A delivery aircraft of about 20 kg lands vertically, and this part forms its rear pair of feet. It bolts up against a flat nylon bed 174 mm above the ground, 116 mm wide and 48 mm long, with four M4 screws 100 mm apart across the aircraft and 26 mm apart along it. Outboard of the screws the bed is bevelled by 8°. A cargo box 170 mm wide hangs below, from 42 to 136 mm above the ground, and must stay clear. In a level touchdown at 2 m/s each foot takes 590 N upward and should absorb about 10 J before the box touches the ground. The feet should stand at least 400 mm apart overall, on grass or concrete. The yearly need is 60.

The feet must spring: 35 mm of travel up to 590 N takes in ½ × 590 × 0.035 = 10 J, inside the 42 mm available. One bow of sheet from foot to foot does this without joints. I choose 7075-T6 for its yield near 476 MPa. The sheet is bought annealed, cut by laser and bent on a brake, and only then solution-treated, quenched and aged to T6.

The sheet is 6 mm thick and 48 mm wide at the root, narrowing to 40 mm at the foot. Its shanks slope at 58° and pass well outside the box. The feet end 466 mm apart, with 16 mm flat toes and rounded corners. All bends have a 36 mm inside radius, six times the thickness. Annealed sheet takes that; sheet already in T6 needs about eight times and could crack.

The worst section is at the screws. There 590 N × 167 mm = 98.6 N·m acts on 48 − 9 = 39 mm of width, which gives 421 MPa. That leaves only about 12%, so a drop test must confirm it. The bed's bevel lets the bow rock at the screws.

The part in CadQuery (millimetres):

```python
"""Rear legs. z = 0 is the underside of the flat top, 168 mm above the ground; z points up."""

import math
import cadquery as cq

LEG_BEND, LEG_TOE = {5: 25, 6: 36}, 16
LEGS = ((423, 143, 80, 54, 5, 100, 44), (832, 174, 69, 58, 6, 48, 40))  # station, top, half width, slope, thickness, chord at top and foot
LEG_SCREWS = ([(x, y) for x in (-68, 68) for y in (-35, 35)], [(x, y) for x in (-50, 50) for y in (-13, 13)])
LEG_HOLE_D = 4.5


def polar(r, degrees):
    return r * math.cos(math.radians(degrees)), r * math.sin(math.radians(degrees))


def point(centre, r, degrees):
    """The point (x, z) at radius r about a bend's centre, turned from the vertical."""
    z, x = polar(r, degrees)
    return centre[0] + x, centre[1] + z


def leg_path(top, half, slope, t):
    """The straight length of a leg, and the centres (x, z) of its knee and ankle bends."""
    (across, down), r = polar(1, slope), LEG_BEND[t]
    shank = (top - t - (2 * r + t) * (1 - across)) / down
    knee = (half, -r)
    ankle = (half + (2 * r + t) * down + shank * across, r + 2 * t - top)
    return shank, knee, ankle


k = 1

_, top, half, slope, t, root, foot = LEGS[k]
shank, knee, ankle = leg_path(top, half, slope, t)
r = LEG_BEND[t]
across, down = polar(1, slope)

# flat top and knee
bow = (
    cq.Workplane("XZ")
    .moveTo(0, 0)
    .lineTo(half, 0)
    .threePointArc(point(knee, r, slope / 2), point(knee, r, slope))
    .lineTo(*point(knee, r + t, slope))
    .threePointArc(point(knee, r + t, slope / 2), (half, t))
    .lineTo(0, t)
    .close()
    .extrude(root / 2, both=True)
)

# tapered shank
x, z = point(knee, r, slope)
leg = (
    cq.Workplane(cq.Plane(origin=(x, 0, z), xDir=(across, 0, -down), normal=(down, 0, across)))
    .polyline([(0, -root / 2), (shank, -foot / 2), (shank, foot / 2), (0, root / 2)])
    .close()
    .extrude(t)
)

# ankle
bend = (
    cq.Workplane("XZ")
    .moveTo(*point(ankle, -r, slope))
    .threePointArc(point(ankle, -r, slope / 2), point(ankle, -r, 0))
    .lineTo(*point(ankle, -r - t, 0))
    .threePointArc(point(ankle, -r - t, slope / 2), point(ankle, -r - t, slope))
    .close()
    .extrude(foot / 2, both=True)
)

# toe
sole = (
    cq.Workplane("XY", origin=(ankle[0], 0, t - top))
    .box(LEG_TOE, foot, t, centered=(False, True, False))
    .edges("|Z and >X")
    .fillet(6)
)

bow = bow.union(leg).union(bend).union(sole).mirror("YZ", union=True)

result = (
    bow.faces(">Z")
    .workplane(origin=(0, 0, t))
    .pushPoints(LEG_SCREWS[k])
    .hole(LEG_HOLE_D, 3 * t)
)
```
